A robot's gripper has a beam with a pneumatic slide under each end, and this is the arm of the beam on either side of its centre block; the same piece, turned round, serves both sides, so 800 a year are needed. Distances run outward from the gripper's centre: the centre block, 112 mm deep and 104 mm wide, ends at 58 mm; a 10 mm plate under the beam is screwed on with M6 at 75 and 135 mm, and the slide's M6 screws come through that plate at 162 and 238 mm, all 44 mm to either side. Air hoses and cables run inside from the centre to the slide's ports at 200 mm, an end cover has two M5 screws 88 mm apart and 40 mm above the beam's underside, and the finger can push outward with 590 N, 258 mm below the beam's underside.

The arm must be hollow below and closed above, stiff and light. At 800 a year it is milled from a 6061 block, then tumbled and painted.

It continues the centre block's 112 × 104 mm section out to 252 mm. A room 72 mm wide and 70 mm deep is milled from below and left open toward the centre, so hoses and cables pass straight through. It removes about 2.4 kg.

The side walls are 16 mm thick, which puts the M6 threads in their middle with 5 mm of metal on either side. The finger's push bends the slide's seat with 590 N × 0.258 m = 152 N m. Over screws 76 mm apart that is about 1 kN each, little for M6.

The upper outer corner is cut off by 55 × 32 mm, which saves another 0.25 kg at the far end. Three shallow grooves run along the top and this slope, and each flank has one M5 thread.

The model, in CadQuery:

```python
"""Beam half. x runs outward from the gripper's centre, and z runs down from the beam's top."""

import math
import cadquery as cq

PITCH = {5: 0.8, 6: 1}  # ISO 261 coarse


def corners(u, v):
    return [(u, v), (-u, v), (-u, -v), (u, -v)]


CENTRE = [(0, 0)]
BLOCK_HALF = 58
BEAM_HALF = 52
BEAM_END = 252
BEAM_DEPTH = 112
BEAM_BEVEL = (55, 32)
BLOCK_ROOM_HALF = 36
BEAM_ROOM_DEPTH = 70
BEAM_PROFILE = [(BLOCK_HALF, 0), (BEAM_END - BEAM_BEVEL[0], 0), (BEAM_END, BEAM_BEVEL[1]), (BEAM_END, BEAM_DEPTH), (BLOCK_HALF, BEAM_DEPTH)]
BEAM_ROOM = (BLOCK_HALF - 30, BEAM_END - 16)
BEAM_GROOVES, BEAM_GROOVE = (-25, 0, 25), (8, 2)
BEVEL_FACE = cq.Plane(origin=(BEAM_END - BEAM_BEVEL[0], 0, 0), xDir=(BEAM_BEVEL[0], 0, BEAM_BEVEL[1]), normal=(-BEAM_BEVEL[1], 0, BEAM_BEVEL[0]))

# Tapped holes: face, spots, size, depth
BEAM_FLANK_HOLES = [(cq.Workplane(way, origin=(BEAM_END - 14, y, 42)), CENTRE, 5, 8) for way, y in (("ZX", BEAM_HALF), ("XZ", -BEAM_HALF))]
BEAM_SOLE_HOLES = (cq.Workplane("XY", origin=(105, 0, BEAM_DEPTH)), corners(30, 44), 6, 16)
BEAM_END_HOLES = (cq.Workplane("YZ", origin=(BEAM_END, 0, 72)), [(-44, 0), (44, 0)], 5, 12)
BEAM_SLIDE_HOLES = (cq.Workplane("XY", origin=(200, 0, BEAM_DEPTH)), corners(38, 44), 6, 16)


def pilot(size, depth):
    """The diameter and depth of the drill that goes before a tap."""
    return round(size - PITCH[size], 1), depth + 2.5 * PITCH[size]


def hole_shape(size, depth, point=140):
    r = size / 2
    core, deep = pilot(size, depth)
    tip = deep + core / 2 * math.tan(math.radians(90 - point / 2))
    return (
        cq.Workplane("XZ")
        .polyline([(0, 0), (r, 0), (r, -depth), (core / 2, -depth), (core / 2, -deep), (0, -tip)])
        .close()
        .revolve(360, (0, 0, 0), (0, 1, 0))
        .val()
    )


beam = cq.Workplane("XZ").polyline(BEAM_PROFILE).close().extrude(BEAM_HALF, both=True)

room = (
    cq.Workplane("XY", origin=(BEAM_ROOM[0], 0, BEAM_DEPTH - BEAM_ROOM_DEPTH))
    .box(BEAM_ROOM[1] - BEAM_ROOM[0], 2 * BLOCK_ROOM_HALF, BEAM_ROOM_DEPTH, centered=(False, True, False))
    .edges("|Z")
    .fillet(12)
)
beam = beam.cut(room)

for face in (cq.Plane.XY(), BEVEL_FACE):
    grooves = (
        cq.Workplane(face)
        .pushPoints([(BEAM_END / 2, y) for y in BEAM_GROOVES])
        .rect(BEAM_END, BEAM_GROOVE[0])
        .extrude(BEAM_GROOVE[1])
    )
    beam = beam.cut(grooves)

for face, spots, size, depth in (BEAM_SOLE_HOLES, BEAM_SLIDE_HOLES, BEAM_END_HOLES, *BEAM_FLANK_HOLES):
    shape = hole_shape(size, depth)
    holes = face.pushPoints(spots).eachpoint(lambda spot: shape.moved(spot), useLocalCoordinates=True)
    beam = beam.cut(holes)

result = beam
```
